A 21 x 21 mm satellite module rides at the tail of a drone, where it needs a clear view of the sky, behind the battery plug. Take the plug's centre as datum, in the plane of the plug's deck, with y toward the tail. The plug's body passes down through this plane, 15.8 mm wide and 8.2 mm long, and its two 2.2 mm screws stand at x = ±10.7. These are the only fixings there, and the seat lies in the joint that they clamp, 3.3 mm below the plane. The deck's cover ends about 8 mm behind the datum, and the receiver bay under the joint 12 to 13 mm behind it. Further back two soft antenna sleeves, at x = ±8.5, rise to 8.1 mm below the plane at y = 34. Allow 10 g for the module, 0.7 N at full thrust; its lead leaves downward. 3,000 a year.

ABS hides nothing from the sky and moulds thin, so the seat is an injection-moulded tray on a tongue. The tongue is 2 mm thick and forked. Its legs pass either side of the plug's body, with 2.6 mm holes for the two screws, so no further fixing is needed.

The tray's centre is 29 mm behind the plug, which puts its front edge at y = 16.9, well clear of the cover. The module's 0.7 N gives 0.7 x 29 = 20 N mm at the screws. Beside their holes the two legs keep 5 mm of width in all, so the stress is at most 20 / (5 x 2² / 6) = 6 MPa. Two gussets stiffen the corner where tongue meets tray.

The pocket is 21.4 mm square with 1.4 mm walls and a 1 mm floor. Four ribs stand 20.7 mm apart across it and crush by 0.15 mm a side, so the module pushes in and stays without glue. A 4 mm hole in the floor lets the lead out.

The antenna sleeves set the floor's thickness. At 1.4 mm, like the walls, the tray's underside would lie 3.3 + 5 = 8.3 mm below the deck's plane, and so press 0.2 mm into them. With the 1 mm floor it lies 3.3 + 4.6 = 7.9 mm below, which leaves 8.1 - 7.9 = 0.2 mm of air over them.

CAD program (build123d, mm):

```python
"""Satellite seat. Drawn in the plug deck's axes, with its rim at z = 0, which lies 3.3 mm below the deck's plane. The plug's screws clamp its forked tongue."""

from math import radians, tan
from build123d import *

INSIDE_R, OUTSIDE_R = 1.5, 0.6  # default corner radii of an outline
DRAFT = 1
PLUG_W = 15.8
PLUG_D = 8.2
PLUG_SCREW_X = 10.7
TONGUE_T = 2
BAY_X = 13.2
TRAY_IN, TRAY_WALL, TRAY_H, TRAY_Y, TRAY_DENT = 21.4, 1.4, 4.6, 29, (8, 0.3)  # seat for a 21 x 21 satellite module
TRAY_FLOOR = 1  # thinner than the walls, to clear the antenna sleeves
TRAY_GRIP, TRAY_RIB_R = 20.7, 0.6  # between its crush ribs


def both_sides(half):
    """A half outline and its mirror image in x."""
    return [*half, *[(-x, *rest) for x, *rest in reversed(half)]]


def anticlockwise(points):
    points = [(p[0], p[1]) for p in points]
    area = sum(a[0] * b[1] - b[0] * a[1] for a, b in zip(points, points[1:] + points[:1]))
    return points if area > 0 else points[::-1]


def rounded(points, inside=INSIDE_R, outside=OUTSIDE_R):
    """A face with rounded corners. A third number in a point is that corner's own radius."""
    corners = [Vector(p[0], p[1]) for p in points]
    turn = 1 if anticlockwise(points)[0] == tuple(points[0][:2]) else -1
    with BuildSketch() as face:
        Polygon(anticlockwise(points))
        for k, (point, corner) in enumerate(zip(points, corners)):
            convex = (corner - corners[k - 1]).cross(corners[(k + 1) % len(corners)] - corner).Z * turn > 0
            if radius := point[2] if len(point) > 2 else outside if convex else inside:
                fillet(face.vertices().sort_by_distance(corner)[0], radius)
    return face.sketch


def lean(height, angle=DRAFT):
    return height * tan(radians(angle))


size = TRAY_IN + 2 * TRAY_WALL
with BuildPart() as piece:
    with BuildSketch():
        with Locations((0, TRAY_Y)):
            RectangleRounded(size, size, 1.5)
    extrude(amount=-TRAY_H, taper=DRAFT)
    with BuildSketch():
        add(rounded(both_sides([(PLUG_W / 2 + 0.2, PLUG_D / 2 + 0.3), (PLUG_W / 2 + 0.2, -3), (BAY_X, -3), (BAY_X, 9), (size / 2 - 1.5, TRAY_Y - size / 2 + 1)]), 0))
        with GridLocations(2 * PLUG_SCREW_X, 0, 2, 1):
            Circle(1.3, mode=Mode.SUBTRACT)
    extrude(amount=-TONGUE_T)
    for x in (-9.5, 9.5):  # gussets under the tongue
        with Locations((x, 0, 0)):
            ConvexPolyhedron(both_sides([(0.7, 11.8, -1), (0.7, 18, -1), (0.6, 13.5, -TRAY_H), (0.6, 18, -TRAY_H)]))
    with BuildSketch(Plane.XY.offset(TRAY_FLOOR - TRAY_H)):
        with Locations((0, TRAY_Y)):
            RectangleRounded(TRAY_IN, TRAY_IN, 0.5)
    extrude(amount=TRAY_H, taper=-DRAFT, mode=Mode.SUBTRACT)
    with Locations((0, TRAY_Y, TRAY_FLOOR - TRAY_H)):
        with PolarLocations(TRAY_GRIP / 2 + TRAY_RIB_R, 4):  # crush ribs with a lead-in hold the module
            Cylinder(TRAY_RIB_R, 2.5, align=(Align.CENTER, Align.CENTER, Align.MIN))
            with Locations((0, 0, 2.5)):
                Cone(TRAY_RIB_R, 0.1, 1, align=(Align.CENTER, Align.CENTER, Align.MIN))
    for side in (1, -1):  # a shallow recess in each flank
        ConvexPolyhedron([(side * (size / 2 + d - lean(-z)), TRAY_Y + way * (TRAY_DENT[0] / 2 + lean(-z)), z) for d in (-TRAY_DENT[1], 1) for way in (1, -1) for z in (0, -TRAY_H)], mode=Mode.SUBTRACT)
    with Locations((0, TRAY_Y - TRAY_IN / 2 + 3, 0)):  # the module's lead leaves through the floor
        Hole(2)

result = piece.part
```
